The cabinet's fan draws room air in through slots in the rear door, and a foam mat behind them keeps dust out. I need the piece that holds this mat to the door.

All positions are from the centre of the slot field, on the door's flat inner face. The slots form four columns at 75 mm pitch, each column 60 mm wide and 54 mm high. The mat is open-cell foam, 340 x 76 x 10 mm. Two M4 studs stand 18.5 mm out of the door at x = ±160, and the mat has holes for them.

Air must not pass round the mat's edges, and the mat must not choke the 2 W fan. It is changed yearly by a technician in gloves, ideally without tools. Clean-room air, no load to speak of, one per door, 30 a year.

Air slips past a mat that is only held at its ends, so the frame is a shallow tray that encloses all four edges and stands with its rim on the door.

Outside it measures 344 x 80 mm, which leaves the mat 0.5 mm of play each way inside 1.52 mm sheet. It is 10.5 mm deep, so there is 9 mm inside for 10 mm of foam. The tray's floor therefore squeezes the mat by 1 mm and holds it against the slots.

Four windows of 60 x 60 mm line up with the slot columns and uncover their full height. The bars between them keep the foam from bulging towards the fan.

Two 4.5 mm holes go over the studs, and knurled nuts close it by hand.

Anodised 5052 suits clean air without paint. It is laser cut and folded, with relieved corners that need no welding.

The model, in build123d:

```python
"""Filter frame. The origin is the middle of the floor's outer face, 10.5 mm from the door's inner face; z points to the door and y down."""

from build123d import *

X, Y, Z = Vector(1, 0, 0), Vector(0, 1, 0), Vector(0, 0, 1)
HERE = Location()
CUT = Mode.SUBTRACT
BOTH = (-1, 1)


def seat(point, out, across=None):
    """A place whose z points out of a face."""
    return Plane(point, x_dir=across if across is not None else (Y if abs(Vector(out).X) > 0.9 else X), z_dir=out).location


SHEET = 1.21
LIGHT = 1.52
CLEAR = {2.5: 2.9, 3: 3.4, 4: 4.5, 5: 5.5, 6: 6.6, 8: 9}
DEPTH = 630
FRAME_Y = DEPTH / 2 - SHEET
DOOR_Z = 565
DOOR_AT = seat((0, FRAME_Y, DOOR_Z), -Y)
INLET_AT, INLET_SLOT, INLET_GRID = DOOR_AT * Pos(Y=240), (60, 4), (75, 10, 4, 6)  # the fan draws its air through these slots and a mat
FILTER_L = 344
FILTER_W = 80
FILTER_H = 10.5
FILTER_STUD_X = 160
FILTER_AT = INLET_AT * seat((0, 0, LIGHT + FILTER_H), -Z)
FILTER_STUDS = [INLET_AT * Pos(s * FILTER_STUD_X) for s in BOTH]
FILTER_NUTS = [p * Pos(Z=LIGHT + FILTER_H) for p in FILTER_STUDS]


def block(x0, x1, y0, y1, z0, z1, mode=Mode.ADD, at=HERE):
    with Locations(at * Pos((x0 + x1) / 2, (y0 + y1) / 2, (z0 + z1) / 2)):
        Box(abs(x1 - x0), abs(y1 - y0), abs(z1 - z0), mode=mode)


def outline(corners):
    """A sketch through corners (u, v) or (u, v, radius)."""
    with BuildSketch(mode=Mode.PRIVATE) as sketch:
        Polygon(*[c[:2] for c in corners], align=None)
        for c in corners:
            if len(c) > 2 and c[2]:
                fillet(sketch.vertices().sort_by_distance((c[0], c[1], 0))[0], c[2])
    return sketch.sketch


def prism(sketch, z0, z1, mode=Mode.ADD, at=HERE):
    extrude(at * Pos(Z=min(z0, z1)) * sketch, abs(z1 - z0), dir=Plane(at).z_dir, mode=mode)


def folded(path, t):
    """The section of a bent sheet: the metal lies left of the path; inside radius t."""
    points = [Vector(*p) for p in path]
    ways = [(b - a).normalized() for a, b in zip(points, points[1:])]
    near, far = [], []
    for p, a, b in zip(points, [ways[0]] + ways, ways + [ways[-1]]):
        q, turn = p + Z.cross(a + b) * t / (1 + a.dot(b)), a.cross(b).Z
        radii = (0, 0) if abs(turn) < 1e-6 else (2 * t, t) if turn > 0 else (t, 2 * t)
        near.append((p.X, p.Y, radii[0]))
        far.append((q.X, q.Y, radii[1]))
    return outline(near + far[::-1])


def tray(w, h, depth, sides, t):
    """A sheet on z = 0 with flanges folded up at the sides named by their angle, and relieved corners."""
    half = {0: w / 2, 90: h / 2, 180: w / 2, 270: h / 2}
    flat = {a: half[a] - 2 * t * (a in sides) for a in half}
    wide = {a: half[a] - (t + 0.2) * (a in sides) for a in half}
    block(-flat[180], flat[0], -flat[270], flat[90], 0, t)
    for a in sides:
        left, right = (a + 90) % 360, (a - 90) % 360
        prism(folded([(flat[a] - 1, 0), (half[a], 0), (half[a], depth)], t), -flat[left], flat[right], at=Rot(Z=a) * Plane.XZ.location)
        block(half[a] - t, half[a], -wide[right], wide[left], 3 * t, depth, at=Rot(Z=a))


def drill(places, d, depth, home=HERE):
    """Holes into the faces at these places, for a piece that stands at home."""
    with Locations(*[home.inverse() * p * Pos(Z=-depth / 2) for p in places]):
        Cylinder(d / 2, depth, mode=CUT)


pitch, _, columns, _ = INLET_GRID
with BuildPart() as part:
    tray(FILTER_L, FILTER_W, FILTER_H, (0, 90, 180, 270), LIGHT)
    with BuildSketch(), GridLocations(pitch, 0, columns, 1):
        RectangleRounded(INLET_SLOT[0], INLET_SLOT[0], 5)
    extrude(amount=LIGHT, mode=CUT)
    drill(FILTER_NUTS, CLEAR[4], LIGHT, FILTER_AT)

result = part.part
```
